- Hangs a servo under a roof so that its pinion meshes with a gear on a camera's pan axis.
- Datum: the middle of the servo's horn face; z up, x toward the servo's tail. The pan axis is at x = -36.
- Servo: x -10 to 35, 24.6 wide, z -36.5 to -4.5. M2.5 threads in its underside at x = 6 and 30, y = ±9.5. Its plug leaves at the tail.
- Pinion: 38 mm across; its screws reach z = 10.
- Roof: underside at z = 29, M4 screws from above at (28, ±11) and (41, 0). A 3 mm pin stands out of it down to z = 28 at (9, 0).
- The gear's bearing housing: a 39.98 mm spigot from z = 21 down to 16, under a 62 mm flange.
- Gear centres must hold to 0.15 mm at 1 N m.
- Room: x up to 55, y ±26, z down to -44.
- Dry. 40 a year.

Screws through a roof can't hold gear centres to 0.15, so the carrier takes its position from the bearing housing itself. A ring, 49 outside and 40.04 inside, fits the spigot with 0.06 play. The roof screws only carry it.

The shape is a cage with an arm, open at the tail for the plug and at the front for the servo to slide in. As one PA12 powder print it needs no joints. Print accuracy isn't enough for the gears, so the ring's bore and the four 2.6 servo holes come out small and are milled in one set-up.

The servo stands on a 5 mm floor between cheeks 5.4 thick. The post to the roof starts at x = 22, 3 mm clear of the pinion. The ring is 4.5 thick, to pass under the flange; beyond the flange the arm deepens to 11, as the teeth push with 1 / 0.018 = 56 N. Three M4 inserts go in 5 mm holes in the top.

The model, in CadQuery:

```python
"""Servo carrier."""

import cadquery as cq

PAN_FLANGE = 62
PAN_FLANGE_T = 8
PAN_PILOT = 40
PAN_BOTTOM = -13
MODULE = 1
TEETH = 36
GEAR_Z = -30
GEAR_TIP, GEAR_CENTRES = MODULE * (TEETH + 2) / 2, MODULE * TEETH
SERVO_TAIL = 35
SERVO_W = 24.6
SERVO_TOP = -4.5
SERVO_BOTTOM = -36.5
HORN_SEAT = 1
SERVO_HOLES = [(x, b * 9.5) for x in (6, 30) for b in (-1, 1)]
CARRIER_W, CARRIER_FLOOR, CARRIER_SCREWS = 36, 5, [(28, -11), (28, 11), (41, 0)]
CARRIER_RING, CARRIER_BORE, CARRIER_FIT = 49, PAN_PILOT + 0.04, 2.6  # its ring pilots on the pan housing, and close holes place the servo: the gears' centres hold to 0.15
HORN_DOWN = -GEAR_Z - HORN_SEAT  # from the roof to the horn's face

low, back, post, ring = SERVO_BOTTOM - CARRIER_FLOOR, SERVO_TAIL + 12, GEAR_TIP + 3, HORN_DOWN + PAN_BOTTOM
ring_t = -PAN_FLANGE_T - PAN_BOTTOM - 0.5

carrier = (
    cq.Workplane("XZ")
    .polyline([(-4, low), (back, low), (back, HORN_DOWN), (post, HORN_DOWN), (post, SERVO_TOP), (-4, SERVO_BOTTOM + 12)])
    .close()
    .extrude(CARRIER_W / 2, both=True)
    .edges("|Z").edges(">X").fillet(4)
)

plate = (
    cq.Workplane("XY", origin=(-GEAR_CENTRES, 0, ring))
    .circle(CARRIER_RING / 2)
    .extrude(ring_t)
    .union(
        cq.Workplane("XY", origin=(-GEAR_CENTRES, 0, ring))
        .box(GEAR_CENTRES + post, CARRIER_W, ring_t, centered=(False, True, False))
    )
)
# the arm is deeper beyond the housing's flange
arm = cq.Workplane("XY", origin=(PAN_FLANGE / 2 + 1 - GEAR_CENTRES, 0, ring)).box(
    post + GEAR_CENTRES - PAN_FLANGE / 2 - 1, CARRIER_W, -PAN_BOTTOM - 2, centered=(False, True, False)
)
servo = cq.Workplane("XY", origin=(0, 0, SERVO_BOTTOM)).box(
    4 * back, SERVO_W + 0.5, ring - SERVO_BOTTOM, centered=(True, True, False)
)

carrier = (
    carrier.union(plate)
    .union(arm)
    .copyWorkplane(cq.Workplane("XY", origin=(0, 0, HORN_DOWN)))
    .pushPoints([(-GEAR_CENTRES, 0)])
    .hole(CARRIER_BORE)
    .cut(servo)
    .copyWorkplane(cq.Workplane("XY", origin=(0, 0, SERVO_BOTTOM)))
    .pushPoints(SERVO_HOLES)
    .hole(CARRIER_FIT, CARRIER_FLOOR)
    .copyWorkplane(cq.Workplane("XY", origin=(0, 0, HORN_DOWN)))
    .pushPoints(CARRIER_SCREWS)  # M4 inserts
    .hole(5, 8)
)

result = carrier
```
